Two toggle levers lift the lid of our dust collector's chip drum, and each needs a plate to carry it on the cyclone's cone. The datum is the cone's vertical axis and the height of the lever's pivot, which is 250 mm out from that axis.

At pivot height the cone's outside radius is 180 mm, and it grows by 0.37 mm per millimetre upward. The lever's brackets bear on a vertical face 28 mm behind the pivot. They have 6.6 mm holes 230 and 270 mm out, 8 mm above and 40 mm below the pivot, and they reach from 20 mm above it to 52 mm below.

The lifting rod loads the pivot with 280 N downward. With the lid up, the handle lies back over the plate, so keep clear above 25 mm from 232 mm outward. The lid's earth lead ends in an M5 ring lug, 200 mm out and 32 mm down. We build 4,000 a year.

The plate stands edgewise on the cone, so the rod's pull acts in its stiff direction. It is laser-cut from 4 mm S235, which welds to the cone. Being flat, one piece serves both levers.

The rod hangs 30 mm from the plate's middle and twists it with 280 × 30 = 8,400 N·mm. Where the plate is 75 mm high, that gives 3 × 8,400/(75 × 4²) = 21 MPa.

Outside, the plate ends 20 mm above the pivot, level with the brackets and under the handle's path. Nearer the cone a tongue climbs to 90 mm. It lengthens the edge on the cone from about 80 to 155 mm, which spreads the load along the wall. An 8 mm radius eases the corner between the two.

Four 6.6 mm holes take the brackets' M6 screws. The earth lug gets a tapped M5 hole, and the powder coat is masked for its contact.

CAD program (CadQuery, mm):

```python
"""Lever plate. Stands edgewise on the cone, and its tongue ends short of the handle's path: x outward from the cone's axis, y up from the pivot."""

import math
import cadquery as cq

BARREL_R = 250
BARREL_Z = 1273
SHEET = 1.5
FOAM_SET = 2
COLLAR_R = 150
CONE_KNEE_Z = 1003
CONE_TOP, NECK_R = BARREL_Z - FOAM_SET, COLLAR_R - SHEET
CONE_FLARE = math.atan2(BARREL_R - COLLAR_R, CONE_TOP - CONE_KNEE_Z)
LEVER_Y = 250
PIVOT_Z = 1082
WING_BACK = 28
WING_TOP = 20
WING_FOOT = -52
WING_OUT = 30
WING_BOLT_Y, WING_BOLT_ZS, WING_CORNER, LEVER_PLATE_T = 20, (8, -40), 4, 4
LEVER_PLATE_FOOT, LEVER_PLATE_TOP, LEVER_PLATE_THROAT = WING_FOOT - 3, 90, 8
BOND_AT = (200, -32)
CLEAR = {3: 3.4, 4: 4.5, 5: 5.5, 6: 6.6, 8: 9, 10: 11}


def leg_of(hypotenuse, other):
    return math.sqrt(hypotenuse**2 - other**2)


def cone_r(z):
    """The cone's outside radius at the height z."""
    return NECK_R + (z - CONE_KNEE_Z) * math.tan(CONE_FLARE) + SHEET / math.cos(CONE_FLARE)


root = lambda z: (leg_of(cone_r(PIVOT_Z + z), WING_BACK) + 0.1, z)
out, notch = LEVER_Y + WING_OUT, LEVER_Y - WING_OUT
throat, tip = (notch, WING_TOP, 0), (notch, LEVER_PLATE_TOP, 0)

plate = (
    cq.Workplane("XY")
    .polyline([root(LEVER_PLATE_FOOT), (out, LEVER_PLATE_FOOT), (out, WING_TOP), (notch, WING_TOP), (notch, LEVER_PLATE_TOP), root(LEVER_PLATE_TOP)])
    .close()
    .extrude(LEVER_PLATE_T / 2, both=True)
)
plate = plate.edges("|Z and >X").fillet(WING_CORNER)
plate = plate.edges(cq.selectors.NearestToPointSelector(tip)).fillet(WING_CORNER)
plate = plate.edges(cq.selectors.NearestToPointSelector(throat)).fillet(LEVER_PLATE_THROAT)
plate = (
    plate.faces(">Z")
    .workplane(origin=(0, 0, 0))
    .pushPoints([(LEVER_Y + s * WING_BOLT_Y, z) for s in (-1, 1) for z in WING_BOLT_ZS])
    .hole(CLEAR[6])
)
plate = plate.faces(">Z").workplane(origin=(0, 0, 0)).pushPoints([BOND_AT]).hole(5)  # tapped M5

result = plate
```
